Design the lid that covers a sauce jar and carries its hand pump, resting by its own weight so that lid and pump lift off together for refilling. With the datum at the centre of the jar rim's top, the rim measures 182.1 x 68.1 mm outside there and 182.6 x 68.6 mm at its foot, 15.3 mm below, where a flange of 196 x 77 mm begins; its corners have a radius of about 27 mm, and its long sides are 65 mm apart inside. At the pump's end two ears 13 mm high stand on the flange, 68 mm apart and from 78 to 96 mm from the centre along the length. The pump's barrel comes up from below, 42 mm from the centre along the length, with a 33 mm neck, a 44 mm flange that is clamped against the lid, and three 4 mm round keys centred 16.5 mm from its axis at 65°, 95° and 260° from the lengthwise direction, and it passes on presses of 100 N through a 59 mm washer on top; 50,000 lids a year meet hot sauce and daily washing.

The lid has to stay flat under a 100 N press and survive daily washing, so it is 0.7 mm stainless steel 304. A polypropylene lid as stiff would be about 3.6 mm thick.

It is blanked, drawn to a tray 15.4 mm high and 187.4 x 73.4 mm over its flared edge, trimmed and then pierced, so that the draw can't distort the holes. Trimming and piercing leave the cut edges sharp, and hands lift and wash the lid by the lower one: as the last step, abrasive brushes deburr all of them and round their corners by about 0.2 mm, which leaves about 0.3 mm of the sheet's 0.7 mm flat. The walls open by 2° towards the mouth, and the top edge has a 2.5 mm radius. The play on the rim is 0.8 to 1 mm a side. The lower edge flares by 25°, which leads the lid over the rim, and stays 0.6 mm above the flange so that the rim takes the load. It is wider than the gap between the ears, but its rounded corners pass them with about 0.9 mm to spare.

The hole is 33.5 mm, with three 4.4 mm notches for the keys. The barrel's flange still overlaps the sheet by 3.3 mm at the notches and 5.2 mm elsewhere.

The model, in CadQuery:

```python
"""Lid. Z = 0 is its lower edge, 14.7 below the top of the jar's rim."""

from math import cos, radians, sin, tan
import cadquery as cq


def slope(length, angle):
    return length * tan(radians(angle))


LID_L, LID_W, LID_R, LID_H, LID_DRAFT, LID_EDGE_R = 186, 72, 29, 15.4, 2, 2.5
LIP_H = 1.5
LIP_FLARE = 25
LIP_R = 3
LID_T, LID_HOLE_D = 0.7, 33.5
KEY_ANGLES = (75, 105, 270)
KEY_D = 4
KEY_PLAY = 0.4
PUMP_X = 42
PUMP_TURN = -10
PILOT_D = 33


def key_places(turn=0):
    return [
        (PILOT_D / 2 * cos(radians(turn + angle)), PILOT_D / 2 * sin(radians(turn + angle)))
        for angle in KEY_ANGLES
    ]


def outline(grow):
    return (
        cq.Sketch()
        .rect(LID_L + 2 * grow, LID_W + 2 * grow)
        .vertices()
        .fillet(LID_R + grow)
    )


def tray(inset):
    """The lid's outer form before trimming, or with an inset its inner one."""
    knee = LIP_H - slope(inset, (LIP_FLARE + LID_DRAFT) / 2)
    grow = slope(2 * LIP_H, LIP_FLARE) - inset / cos(radians(LIP_FLARE))
    knee_grow = grow - slope(LIP_H + knee, LIP_FLARE)
    upper = (
        cq.Workplane("XY", origin=(0, 0, knee))
        .placeSketch(outline(knee_grow))
        .extrude(LID_H - inset - knee, taper=LID_DRAFT)
    )
    return (
        cq.Workplane("XY", origin=(0, 0, -LIP_H))
        .placeSketch(outline(grow))
        .extrude(LIP_H + knee, taper=LIP_FLARE)
        .union(upper)
        .faces(">Z")
        .edges()
        .fillet(LID_EDGE_R - inset)
        .edges()
        .filter(lambda edge: abs(edge.Center().z - knee) < 0.01)
        .fillet(LIP_R + inset)
    )


above_rim = cq.Workplane("XY").box(
    2 * LID_L, 2 * LID_W, 2 * LID_H, centered=(True, True, False)
)

pump_opening = (
    cq.Workplane("XY", origin=(PUMP_X, 0, 0))
    .circle(LID_HOLE_D / 2)
    .extrude(2 * LID_H)
    .pushPoints(key_places(PUMP_TURN))
    .circle((KEY_D + KEY_PLAY) / 2)
    .extrude(2 * LID_H)
)

# The cut edges are drawn sharp; deburring rounds their corners by about 0.2
lid = tray(0).cut(tray(LID_T)).intersect(above_rim).cut(pump_opening)

result = lid
```
